Where a robot's arm rises through its plastic cover, a raised cap has to bridge from the cover's flat top, 490 mm above the floor, to just under the arm's plate at 563 mm. A foam ring 6 mm thick hangs under that plate, 244 × 190 mm outside, and wants to be squeezed by a third. This is the rear half of the cap. It is fixed to the rear half of the cover and slides in under the plate with it, meeting a front half on the arm's axis. A rubber T strip, bonded to the rear half, fills the joint between the two from 126 mm beside the axis outward. Measured from that axis, the cover's top is flat for 225 mm to each side and 227 mm to the rear; beyond 140 mm sideways, its rear edge slants forward, to 209 mm at the sides. The pedestal head inside is 210 × 160 mm, centred on the axis. Water drips on it; nothing else loads it. Twelve a year.

The cap carries no load but the foam's light pressure, so 3 mm vacuum-formed ABS is enough. It is formed in one piece with its front half and sawn apart, with a 2 mm gap. The foam covers that gap out to 122 mm from the axis. A rubber strip that starts at 126 mm would leave a slot 4 mm long open on each side and let drips in, so the strip's designer is asked to start it at 121 mm, 5 mm further in. Its ends then press 1 mm into the foam's sides, and no slot opens if either is cut a little short. The cap suits this as it is: its gap runs on inward to the pedestal's opening, 111 mm from the axis, and the strip's lip, 1.5 mm high, stays 2.5 mm below the arm's plate.

Its top lies at 559 mm, which leaves 4 mm for the 6 mm foam. The opening for the pedestal is 222 mm wide and reaches 86 mm back, so 6 mm stays free round the pedestal head and the foam has a flat rim to bear on.

The sides lean in from 205 to 172 mm and the rear from 210 to 165 mm. That gives 26° and 33° of draft over a 69 mm rise, and sheds water. Edges are rounded to 8 mm.

The foot stays 17 mm or more inside the cover's flat top along its sides and rear, but only about 5 mm at the rear corners. It has no flange: the wall's cut edge, a little over 3 mm wide, is bonded down with a 0.1 mm glue line. That is narrow, but the joint only has to hold the cap in place and keep drips out.

The model, in build123d:

```python
"""Rear plinth: the rear half of the cap. z is measured from the floor and +y points to the rear; the arm's axis stands at x = 0, y = 150."""

from functools import cache
from build123d import *

BODY_W = 720
BODY_L = 1000  # with BODY_W, only sizes the block that the facets are cut from
HOOD_Z = 490
COVER_T = 3
COVER_R = 8
BOND = 0.1
COVER_GAP = 2
PLINTH_Z, PLINTH_HALF, PLINTH_FRONT, PLINTH_NOSE = 559, (205, 172), -10, 124
PLINTH_REAR = 360
ARM_Y = 150
POST_TOP = (210, 160, 10)


def plate_sketch(w, l, r=0, at=(0, 0), plane=Plane.XY):
    with BuildSketch(plane) as sketch:
        with Locations(at):
            RectangleRounded(w, l, r) if r else Rectangle(w, l)
    return sketch.sketch


def faceted(facets, low, inset, r=COVER_R):
    """A convex body over z = low. Each facet is three points on its right side, and is mirrored to the left."""
    with BuildPart() as core:
        with Locations((0, 0, low - 2 * r)):
            Box(2 * BODY_W, 2 * BODY_L, 400, align=(Align.CENTER, Align.CENTER, Align.MIN))
        for points in facets:
            for side in (1, -1):
                a, b, c = [Vector(side * x, y, z) for x, y, z in points]
                normal = (b - a).cross(c - a).normalized()
                normal = normal if normal.Z > 0 else -normal
                if side > 0 or abs(normal.X) > 1e-6:
                    split(bisect_by=Plane(a - normal * r, z_dir=normal), keep=Keep.BOTTOM)
        offset(amount=r - inset, kind=Kind.ARC)
    return core.part


POST_GAP = (POST_TOP[0] + 12, POST_TOP[1] + 12)  # the shell keeps clear of the pedestal


@cache
def plinth_body(inset):
    low, top = PLINTH_HALF
    knee, crest = (90, PLINTH_FRONT + 22, PLINTH_Z - 23), PLINTH_FRONT + 60
    nose = (PLINTH_NOSE, PLINTH_FRONT, HOOD_Z)
    return faceted([[(0, PLINTH_FRONT, HOOD_Z), nose, knee],
                    [(0, *knee[1:]), knee, (0, crest, PLINTH_Z)],
                    [nose, knee, (low, PLINTH_FRONT + 18, HOOD_Z)],
                    [(low, 0, HOOD_Z), (low, 1, HOOD_Z), (top, 0, PLINTH_Z)],
                    [(0, PLINTH_REAR, HOOD_Z), (1, PLINTH_REAR, HOOD_Z), (0, PLINTH_REAR - 45, PLINTH_Z)],
                    [(0, 0, PLINTH_Z), (1, 0, PLINTH_Z), (0, 1, PLINTH_Z)]], HOOD_Z, inset)


@cache
def whole_plinth():
    with BuildPart() as plinth:
        add(plinth_body(0))
        add(plinth_body(COVER_T), mode=Mode.SUBTRACT)
        split(bisect_by=Plane.XY.offset(HOOD_Z + BOND), keep=Keep.TOP)
        extrude(plate_sketch(*POST_GAP, 8, (0, ARM_Y), Plane.XY.offset(PLINTH_Z)), 10, both=True, mode=Mode.SUBTRACT)
    return plinth.part


shell = whole_plinth()
end = 1

with BuildPart() as half:
    add(shell)
    split(bisect_by=Plane((0, ARM_Y + end * COVER_GAP / 2, 0), z_dir=(0, end, 0)), keep=Keep.TOP)

result = half.part
```
